Background: in a guitar capo, this hinged arm pushes the neck up against a string face. A round-nosed brass tip, driven by a lever, lifts it from below. Distances are along the arm from its hinge axis.

- The hinge is a 2 mm dowel, 9 mm long, fixed across a frame bar 4.5 mm wide and 5.5 mm deep. The arm must swing to within 25° of that bar to let the neck in.
- The neck's back bears at about 42 mm, through a 3 mm rubber layer carried by this part. When locked, the arm's root slopes 15 to 27° away from the string face, depending on neck depth.
- The tip slides on the underside, from about 43 mm when open to between 22 and 28 mm when locked.
- Peak load is 74 N from the neck, with the tip no nearer than 24 mm.
- No wider than 12 mm. It must outlast the brass tip and resist sweat.
- 50,000 a year.

The track has to be smooth and harder than brass, so I use C45 flat bar, 9 × 3 mm, cropped, bent and nickel plated.

With 74 N at 42 mm and the tip at 24, the moment is 74 × 18 = 1330 N·mm. On a modulus of 13.5 mm³ that is about 100 MPa, which leaves C45 a wide margin without hardening.

The bar bends 31° towards the neck from 33 mm on, at a radius of 20 mm. That is more than the steepest locked slope of 27°, so the lowest point of the hollow always lies on the curve and the neck settles there.

A slot 4.65 mm wide leaves two lugs with 0.15 mm of play on the frame bar. It reaches 11 mm past the hinge axis, which lets the arm swing to 22° from the bar. The 2.1 mm lug holes turn freely on the dowel. They leave only 0.45 mm of metal above and below, which I accept for a thin jaw.

The part in CadQuery (millimetres):

```python
"""Jaw."""

import math

import cadquery as cq

FRAME_WIDTH = 4.5
END_BREAK = 0.4  # tumbled ends of the bar
FORK_WIDTH, FORK_NOSE, FORK_EDGE = 9, 2.3, 0.7
SLOT_WIDTH = FRAME_WIDTH + 0.15
LUG_HOLE = 2.1
JAW_THICK, JAW_SLOT = 3, 11
JAW_STRAIGHT, JAW_RADIUS, JAW_BEND, JAW_TAIL = 33, 20, 31, 7.5

bend = math.radians(JAW_BEND)
bend_end = (
    JAW_STRAIGHT + JAW_RADIUS * math.sin(bend),
    JAW_RADIUS * (1 - math.cos(bend)),
)
tail_end = (
    bend_end[0] + JAW_TAIL * math.cos(bend),
    bend_end[1] + JAW_TAIL * math.sin(bend),
)

# A line along the middle of the jaw
jaw_line = (
    cq.Workplane("XY")
    .moveTo(-FORK_NOSE, 0)
    .lineTo(JAW_STRAIGHT, 0)
    .threePointArc(
        (
            JAW_STRAIGHT + JAW_RADIUS * math.sin(bend / 2),
            JAW_RADIUS * (1 - math.cos(bend / 2)),
        ),
        bend_end,
    )
    .lineTo(*tail_end)
    .wire()
    .val()
)

# Bar with rounded edges
section = cq.Sketch().rect(JAW_THICK, FORK_WIDTH).vertices().fillet(FORK_EDGE)
bar = cq.Workplane("YZ", origin=(-FORK_NOSE, 0, 0)).placeSketch(section).sweep(jaw_line)

# The edges round the bar's two cut ends
bar = (
    bar.faces(
        cq.selectors.NearestToPointSelector((-FORK_NOSE, 0, 0))
        + cq.selectors.NearestToPointSelector((*tail_end, 0))
    )
    .edges()
    .fillet(END_BREAK)
)

# A slot for the frame and a hole through both lugs
slot = cq.Workplane("XY").box(2 * JAW_SLOT, 2 * JAW_THICK, SLOT_WIDTH)
lug_hole = cq.Workplane("XY").circle(LUG_HOLE / 2).extrude(FORK_WIDTH, both=True)

result = bar.cut(slot).cut(lug_hole)
```
